One phase of a 24 V, three-phase motor winding; three phases per motor make 15,000 a year.

Heights run from the middle of the core, angles from the phase's first tooth. The phase owns nine of 27 teeth: 0°, 13.3° and 26.7°, and the same again from 120° and 240°. The rotor has 30 poles. An insulated tooth is 5.3 wide and 30 high between its round ends, and wire may lie between radii 34.85 and 47.9. Neighbouring coils share each slot. Crossings may run only over the upper end.

The phase must link about 17.3 mWb. A tooth gives 0.23 mWb, and the winding factor is 0.945. Current is 11 A continuous and 31 A peak, and the winding must stay under 130 °C.

17.3 / (0.23 × 0.945) gives about 80 turns. Nine coils in series with nine turns each make 81.

Nine turns of enamelled copper wire, 1.32 mm bare and 1.4 over the enamel, at 1.45 pitch fill 13.0 of the 13.05 mm of tooth, in a single layer. At the slot floor the wires of neighbouring teeth are 0.2 apart. Nine turns of 1.5 mm wire would need 13.5 of tooth and not fit. At 11 A the wire's 1.37 mm² of copper carries 8 A/mm².

Poles are 12° apart and teeth 13.3°, so neighbouring teeth face opposite poles. The coils are therefore wound forward, backward and forward. The first winds outward, the second inward and the third outward, so each ends next to where the following one starts.

The whole phase is one unbroken wire of about 7 m, laid by a winding machine. Two arcs over the coil ends carry it on to the next three teeth, which saves two joints per phase in a hot place. Only the two ends are left to connect.

The part in build123d (millimetres):

```python
"""Coil group. The nine coils of one phase, nine turns each, from one unbroken length of enamelled wire; z = 0 is the middle of the core."""

from math import atan2, copysign, cos, degrees, radians, sin
from build123d import *

TEETH = 27
SHEET_T = 0.5
SHEETS = 56
TOOTH_W = 4.8
INSULATOR_T = 1
LINER_T = 0.25
WIRE_D, TURNS, TURN_PITCH, FIRST_TURN = 1.4, 9, 1.45, 35.5
PHASES, GROUP_TEETH, CROSS_RISE, LEAD_RISE = 3, 3, 1, 1.5
LINK_BEND, LINK_ARC = 4.7, 80  # the wire's way over the coil ends, from three teeth to the next three
STACK_H = SHEETS * SHEET_T
TOOTH_PITCH = 360 / TEETH
COIL_L = STACK_H + 2 * INSULATOR_T
COIL_R = TOOTH_W / 2 + LINER_T + WIRE_D / 2
GROUPS = TEETH // GROUP_TEETH


def turned(x, y, angle):
    a = radians(angle)
    return x * cos(a) - y * sin(a), x * sin(a) + y * cos(a)


def coil_runs():
    """The straight runs of one wire through the slots, as (x, y, z from, z to): it winds outward on the first tooth,
    inward and the other way round on the second, and outward again on the third."""
    runs, end = [], COIL_L / 2
    for tooth in range(GROUP_TEETH):
        way = -1 if tooth % 2 else 1
        for k, turn in enumerate(range(TURNS)[::way]):
            x = FIRST_TURN + turn * TURN_PITCH
            enters = end + (k == 0) * (CROSS_RISE if tooth else LEAD_RISE)
            leaves = end + (k == TURNS - 1) * (CROSS_RISE if tooth < GROUP_TEETH - 1 else LEAD_RISE)
            runs.append((*turned(x, -way * COIL_R, tooth * TOOTH_PITCH), enters, -end))
            runs.append((*turned(x, way * COIL_R, tooth * TOOTH_PITCH), -end, leaves))
    return runs


def phase_arcs():
    """The wire of one phase, as the ends of its straight runs and bends: (point, heading there, reached by a bend).
    It winds three neighbouring teeth, crosses the coil ends to the next three a third of a turn on, and so again."""
    runs, way = coil_runs(), []
    (x0, y0, *_), (x1, y1, _, z) = runs[0], runs[-1]
    x2, y2 = turned(x0, y0, 360 / PHASES)
    chord = degrees(atan2(y2 - y1, x2 - x1))
    out, back = (Vector(*turned(1, 0, chord + side * LINK_ARC / 2)) for side in (-1, 1))
    for k, (x, y, z0, z1) in enumerate(runs):
        heading = Vector(0, 0, copysign(1, z1 - z0))
        way += [(Vector(x, y, z0), heading, True), (Vector(x, y, z1), heading, False)]
    link = [(Vector(x1, y1, z + LINK_BEND) + out * LINK_BEND, out, True), (Vector(x2, y2, z + LINK_BEND) - back * LINK_BEND, back, True)]
    thirds = [k * 360 / PHASES for k in range(GROUPS // PHASES)]
    return [(point.rotate(Axis.Z, a), heading.rotate(Axis.Z, a), bent) for a in thirds for point, heading, bent in way + link][:-len(link)]


way = phase_arcs()
with BuildPart() as coil:
    path = [Edge.make_tangent_arc(start, heading, end) if bent else Edge.make_line(start, end)
            for (start, heading, _), (end, _, bent) in zip(way, way[1:])]
    with BuildSketch(Plane(way[0][0], z_dir=(0, 0, 1))):
        Circle(WIRE_D / 2)
    sweep(path=Wire(path))

result = coil.part
```
